This part carries a spring's push to a swinging brass arm, so that the arm always follows a micrometer on its other side.

Along the line of travel, with x = 0 at the stage's axis:
- The arm's head is round, 4.5 mm radius. Its near side moves between x = +0.5 and x = -12.5 mm, and may overrun by 0.5 mm at each end.
- The base guides the part in a 6 mm bore from x = -13 to -17.
- A screwed-in housing guides it in a 6 mm reamed bore from x = -19.5 to -40.5.
- The spring is 4.1 mm across, rests at x = -42.5 and is 22.8 mm long when solid. It must never close up.
- Spring force is 9 to 19 N.

The part slides greased, by hand, in a dry room, and must not stick. One per stage, 500 stages a year.

Room for the spring settles the shape. A solid pin just long enough to reach both bores would leave the spring 10 mm at full push, less than half its solid length. So the plunger is a cup with the spring inside: 27 mm long, bored 4.3 mm to a depth of 25 mm. With the arm at x = -12.5 the spring still has 28 mm, 5 mm more than its solid length.

At the other end of travel the tail is still 7 mm inside the housing. The plunger is then held over 13.5 mm, more than twice its diameter, so it doesn't cock and jam.

The outside is 5.9 mm, which leaves 0.1 mm of play for two bores that are never perfectly in line. The wall is 0.8 mm and the end 2 mm, ample for 19 N. It is turned and drilled from stainless 303 bar, with 0.3 mm chamfers so that its ends enter the two bores easily at assembly.

The model, in build123d:

```python
"""Plunger. Its axis is z, which points along the brief's +x; the nose that pushes the arm is at z = 0, the open tail at z = -27."""

from build123d import *

LEAD_IN = 0.3
PLUNGER_D, PLUNGER_L, PLUNGER_END, SPRING_BORE = 6, 27, 2, 4.3
PLUNGER_PLAY = 0.1  # it slides, greased, with its nose in the base and its tail in the housing
DOWN = (Align.CENTER, Align.CENTER, Align.MAX)
BELOW = (180, 0, 0)


def holes(points, facing, *steps):
    """Stepped holes in a face that looks the given way; each step is (diameter, depth)."""
    with Locations([Location(p, facing) for p in points]):
        for d, depth in steps:
            Cylinder(d / 2, depth, align=DOWN, mode=Mode.SUBTRACT)


def turned(outline):
    """A solid of revolution about z from its (diameter, z) corners."""
    with BuildPart() as body:
        with BuildSketch(Plane.XZ):
            Polygon([(d / 2, z) for d, z in outline], align=None)
        revolve(axis=Axis.Z)
    return body.part


def land(d, z0, z1, first=0, last=0):
    """Corners of one turned diameter from z0 up to z1, with a chamfer at either end."""
    corners = [(d - 2 * first, z0), (d, z0 + first), (d, z1 - last), (d - 2 * last, z1)]
    return list(dict.fromkeys(corners))


def solid(outline):
    return turned([(0, outline[0][1]), *outline, (0, outline[-1][1])])


PLUNGER_OUTLINE = land(PLUNGER_D - PLUNGER_PLAY, -PLUNGER_L, 0, LEAD_IN, LEAD_IN)

with BuildPart() as plunger:  # a cup that guides the spring
    add(solid(PLUNGER_OUTLINE))
    holes([(0, 0, -PLUNGER_L)], BELOW, (SPRING_BORE, PLUNGER_L - PLUNGER_END))

result = plunger.part
```
